- Grips a thin-walled plastic baby bottle in a two-finger claw; one on each side, so two a year.
- Datum: the bottle's axis. The bottle is 54 mm across at the grip. A 59 mm ring begins 6 mm above the lower finger plate's upper face, and the pad must stay under it.
- Each finger is two plates, 3.8 mm apart, with arc-shaped jaws from 29.5 to 37.5 mm radius.
- Between them stands a 5 mm sleeve on a screw, at 33.5 mm radius. Its flange, 7 mm across and 0.5 mm thick, lies on the lower plate, under the pad. The sleeve is the pad's only fixing.
- Squeeze: 10 N in use, 29 N at stall.
- The shaken bottle weighs up to 1.7 N and must not slip. Milk may drip on the pad.

Friction does the holding, so the contact is rubber. NBR sheet, 4 mm thick, is laser-cut to outline with no mould.

The sheet is 0.2 mm thicker than the gap between the plates, so they clamp it and keep it from turning on its single sleeve. It also stays below the bottle's ring.

The pad is a 44° sector. Its inner face has a 26.8 mm radius, 0.2 less than the bottle's, and stands 2.7 mm proud of the jaws, so metal never touches the bottle. The outer edge is flush with the jaws at 37.5 mm. The corners are rounded by 1.5 mm.

The face is about 18 × 4 mm. At 10 N the pressure is 0.14 MPa, and at stall 0.40, mild for a thin wall. With friction of 0.5, two pads hold 10 N against the 1.7 N needed, which leaves a margin for a wet bottle.

A 5 mm hole fits the sleeve, with 4.2 mm of rubber between it and the bottle. The sleeve's flange needs no recess: it reaches only 1 mm past the hole's edge, and there the rubber is squeezed from 4 to 3.3 mm, which adds to the clamping.

The part in OpenSCAD (millimetres):

```openscad
// Pad. The origin is the bottle's axis.

$fn = 96;

PIVOT_D = 5;
JAW_R = 33.5;
JAW_W = 8;
PAD_T = 4;
PAD_SPAN = 44;
PAD_BITE = 0.2;
WAIST_D = 54;
PAD_FILLET = 1.5;

function polar(radius, angle) = [radius * cos(angle), radius * sin(angle)];

module outline() {
    intersection() {
        difference() {
            circle(r = JAW_R + JAW_W / 2, $fn = 288);
            circle(r = WAIST_D / 2 - PAD_BITE, $fn = 288);
        }
        polygon([
            [0, 0],
            polar(2 * JAW_R, 90 - PAD_SPAN / 2),
            polar(2 * JAW_R, 90 + PAD_SPAN / 2)
        ]);
    }
}

module pad() {
    linear_extrude(height = PAD_T)
        difference() {
            offset(r = PAD_FILLET) offset(delta = -PAD_FILLET) outline();
            translate([0, JAW_R]) circle(d = PIVOT_D);
        }
}

pad();
```
